Please design the plate that closes the top of a welding robot's pedestal and carries the robot. Datum is the plate's centre. From below it is welded to a 200 mm square tube with 6 mm walls, and to four 10 mm ribs on the tube's centre lines, which reach out to 165 mm. From above comes the robot's foot: 340 mm square, 20 mm thick under its bolts, with four 18 mm holes on a 300 mm square. The foot also takes two 12 mm dowels at (100, 150) and (−100, −150), 12 mm deep; one of its holes is a slot that lets their distance stray.

If the robot runs into its end stops, the plate sees a twist of 5.5 kN·m about the upright axis or a tilt of 3.6 kN·m. The foot must sit flat and be earthed through the joint. It stands in a dusty welding cell. We need 400 a year.

The plate has to be flat and accurately drilled after the welding has pulled it. So it is laser-cut from S235, which welds well, and then faced to 18 mm, tapped and reamed as part of the finished pedestal. The faced top stays bare, which makes the earth contact.

At 360 mm square it stands 10 mm past the foot's corners. The four M16 threads go through, and lie in the open corners outside the tube and between the ribs. A tilt of 3.6 kN·m square to the foot pulls 3,600 / (2 × 0.3) = 6 kN on each screw of a pair. The robot turns, so the tilt can also lie along a diagonal; there one screw takes it alone, with 3,600 / 0.424 = 8.5 kN.

The dowels are 361 mm apart, so the twist puts 5,500 / 0.361 = 15 kN on each. That is 135 MPa of shear in a 12 mm pin, even if the screws' friction gave nothing. There is a 100 mm hole in the middle, and the outer edges are broken by 0.4 mm.

CAD program (build123d, mm):

```python
"""Top plate."""

import math
from typing import NamedTuple
from build123d import *

class Holes(NamedTuple):
    """Holes that are made from one side, with their mouths at that level. kind: through, blind, tap, tap through, ream, ream through."""

    side: str
    at: float
    spots: list
    d: float
    depth: float
    kind: str = "through"
    fine_pitch: float = 0


def grid(du, dv, u=0.0, v=0.0):
    """The four corners of a rectangle."""
    return [(u + a * du / 2, v + b * dv / 2) for a, b in ((1, 1), (-1, 1), (-1, -1), (1, -1))]


def bends(circles):
    """The arcs of a band laid anticlockwise round circles (u, v, radius), as (u, v, radius, start, sweep); a negative radius is a hollow."""
    normals = [math.atan2(b[1] - a[1], b[0] - a[0]) - math.acos((a[2] - b[2]) / math.dist(a[:2], b[:2])) for a, b in zip(circles, circles[1:] + circles[:1])]
    return [(*c, normals[k - 1], math.copysign((math.copysign(1, c[2]) * (normals[k] - normals[k - 1])) % math.tau, c[2])) for k, c in enumerate(circles)]


def on_arc(arc, share):
    u, v, r, start, sweep = arc
    return u + r * math.cos(start + sweep * share), v + r * math.sin(start + sweep * share)


PITCH = {3: 0.5, 4: 0.7, 5: 0.8, 6: 1.0, 8: 1.25, 10: 1.5, 12: 1.75, 16: 2.0}
CORE = {3: 2.5, 4: 3.3, 5: 4.2, 6: 5.0, 8: 6.8, 10: 8.5, 12: 10.2, 16: 14.0}
DRILL_POINT = 140
LEAD_IN = 0.5
EDGE_BREAK = 0.4  # on cut edges that a hand meets
TOP_PLATE, TOP_THICKNESS, PLATE_CORNER = 360, 18, 20  # faced after welding, and left bare, which earths the pedestal to the base
COLUMN = 200
FOOT_PITCH = 300
TOP_PLATE_THREADS = Holes("+Z", TOP_THICKNESS, grid(FOOT_PITCH, FOOT_PITCH), 16, TOP_THICKNESS, "tap through")
TOP_PLATE_DOWELS = Holes("+Z", TOP_THICKNESS, [(100, 150), (-100, -150)], 12, TOP_THICKNESS, "ream through")
PLANES = {"X": Plane.YZ, "Y": Plane.XZ, "Z": Plane.XY}


def way(side):
    """The unit vector toward a side."""
    return Vector(*((1 if side[0] == "+" else -1) * (side[1] == axis) for axis in "XYZ"))


def flat(axis, at):
    """The plane square to an axis at that level; it is drawn in with the other two coordinates, in their order."""
    return PLANES[axis].offset(-at if axis == "Y" else at)


def facing(side, at, u=0.0, v=0.0):
    """A place at that level whose Z points toward the side."""
    plane = flat(side[1], at)
    return Plane(plane.from_local_coords((u, v)), plane.x_dir, way(side)).location


def wrap(circles):
    """The face inside an outline of circles and the tangents between them."""
    if len(circles) == 1:
        return Face(Wire.make_circle(circles[0][2], Plane(origin=circles[0][:2])))
    arcs = bends(circles)
    edges = [(Edge.make_three_point_arc(on_arc(a, 0), on_arc(a, 0.5), on_arc(a, 1)), Edge.make_line(on_arc(a, 1), on_arc(b, 0))) for a, b in zip(arcs, arcs[1:] + arcs[:1])]
    return Face(Wire([edge for pair in edges for edge in pair]))


def half_section(points):
    """The face that a round piece is revolved from."""
    return Face(Wire.make_polygon([(r, 0, z) for r, z in points]))


def spun(points, place=Location()):
    return place * Solid.revolve(half_section(points), 360, Axis.Z)


def core_size(holes):
    """The drill that goes ahead of a tap or reamer."""
    if holes.kind.startswith("tap"):
        return holes.d - holes.fine_pitch if holes.fine_pitch else CORE[holes.d]
    return round(holes.d - (0.2 if holes.d < 10 else 0.4) * holes.kind.startswith("ream"), 1)


def drilled_depth(holes):
    """How deep the drill's full diameter goes."""
    return holes.depth + {"tap": 2 * PITCH.get(holes.d, 0), "ream": 1}.get(holes.kind, 0.5)


def point_length(d):
    return d / 2 / math.tan(math.radians(DRILL_POINT / 2))


def hollow_of(feature):
    """The solids that a pattern of holes or a seat takes away."""
    if isinstance(feature, Holes):
        r, core, deep = feature.d / 2, core_size(feature) / 2, drilled_depth(feature)
        blind = [(0, -deep - point_length(2 * core)), (core, -deep), (core, -feature.depth), (r, -feature.depth)]
        points = (blind if feature.kind in ("blind", "tap", "ream") else [(0, -deep), (r, -deep)]) + [(r, 0.3), (0, 0.3)]
        return [spun(points, facing(feature.side, feature.at, *spot)) for spot in feature.spots]
    if feature.kind == "fit":
        top = feature.height
        return [spun([(0, 0), (r, 0), (r, top - LEAD_IN), (r + LEAD_IN + 0.2, top + 0.2), (0, top + 0.2)], facing(feature.side, feature.at, u, v)) for (u, v, r), in feature.outlines]
    return [Solid.extrude(flat(feature.side[1], feature.at) * wrap(circles), way(feature.side) * feature.height) for circles in feature.outlines]


def machine(*features):
    """Cuts seats and holes from the part that is being built."""
    if features:
        add([solid for feature in features for solid in hollow_of(feature)], mode=Mode.SUBTRACT)


with BuildPart() as plate:
    with BuildSketch():
        RectangleRounded(TOP_PLATE, TOP_PLATE, PLATE_CORNER)
        Circle(COLUMN / 4, mode=Mode.SUBTRACT)
    extrude(amount=TOP_THICKNESS)
    chamfer([edge for face in plate.faces().filter_by(Plane.XY) for edge in face.outer_wire().edges()], EDGE_BREAK)
    machine(TOP_PLATE_THREADS, TOP_PLATE_DOWELS)

result = plate.part
```
